We need the tread for the two drive wheels of a 4.3 kg cleaning robot, 120,000 pieces a year.

The hub is finished glass-filled nylon. Its rim is 16 mm wide and 57 mm in diameter at the edges. A rib 3 mm wide runs round its middle and rises to 59 mm. The axle runs 34 mm above the floor. A gear case stands 1 mm beyond one edge of the rim, and a wall about 2.5 mm beyond the other.

Each wheel carries up to 23 N, half the robot's weight with 0.4 kg of water and dust aboard. The motor can stall it at 0.7 N m. It runs on tiles, wet floors and rugs, and has to pull itself over door thresholds without marking the floor or walking off the rim.

Grip on wet tiles and rugs calls for a soft material with edges. TPE is moulded straight over the finished hub, so there is no ring to stretch on or glue.

The axle height sets the outside at 68 mm, which leaves 5.5 mm of tread over the rim. At stall, 0.7 N m is 25 N at the rim. Spread over π × 57 × 16 = 2,870 mm², that is under 0.01 MPa on the bond. Only the bond carries this torque, as the rib runs right round, and ordinary TPE does not stick to nylon: the tyre needs a grade made to bond to glass-filled PA6. The hub's rib fills a groove in the bore and stops the tyre from creeping sideways.

Twenty grooves, 4 mm wide and 2 mm deep, enter from each side. The two sets are staggered by half a pitch, so the wheel always has a block on the floor. Each groove stops 0.5 mm short of the middle and narrows toward it, so both mould halves pull straight off. At least 2.5 mm of TPE remains over the rib. The tread is 0.1 mm lower near its edges, which are chamfered by 1 mm.

The model, in CadQuery:

```python
"""Tyre. The axle is the z axis; z = 0 is the gear case's face, 1 mm beyond the rim's edge."""

import cadquery as cq

TYRE_D = 68
TYRE_W = 16
RIM_D = 57
TREAD_BLOCKS = 20
TREAD_DEPTH = 2

TYRE_LO, TYRE_TOP = -1 - TYRE_W, -1
TYRE_MIDDLE = (TYRE_LO + TYRE_TOP) / 2
RIM_PROFILE = [
    (RIM_D / 2, TYRE_LO),
    (RIM_D / 2 + 0.15, TYRE_MIDDLE - 1.5),
    (RIM_D / 2 + 1, TYRE_MIDDLE - 1.5),
    (RIM_D / 2 + 1, TYRE_MIDDLE + 1.5),
    (RIM_D / 2 + 0.15, TYRE_MIDDLE + 1.5),
    (RIM_D / 2, TYRE_TOP),
]

r, pitch = TYRE_D / 2, 360 / TREAD_BLOCKS
tyre = (
    cq.Workplane("YZ")
    .polyline([
        *RIM_PROFILE,
        (r - 1, TYRE_TOP),
        (r - 0.1, TYRE_TOP - 1),
        (r, TYRE_MIDDLE),
        (r - 0.1, TYRE_LO + 1),
        (r - 1, TYRE_LO),
    ])
    .close()
    .revolve(360, (0, 0), (0, 1))
)

# Each side's plane faces into the tyre, so the same start angle staggers the two rows by half a pitch
for edge, way in ((TYRE_TOP, -1), (TYRE_LO, 1)):
    grooves = (
        cq.Workplane(cq.Plane((0, 0, edge), (1, 0, 0), (0, 0, way)))
        .polarArray(r, -pitch / 4, 360, TREAD_BLOCKS)
        .rect(2 * TREAD_DEPTH, 4)
        .extrude(TYRE_W / 2 - 0.5, taper=1)
    )
    tyre = tyre.cut(grooves)

result = tyre
```
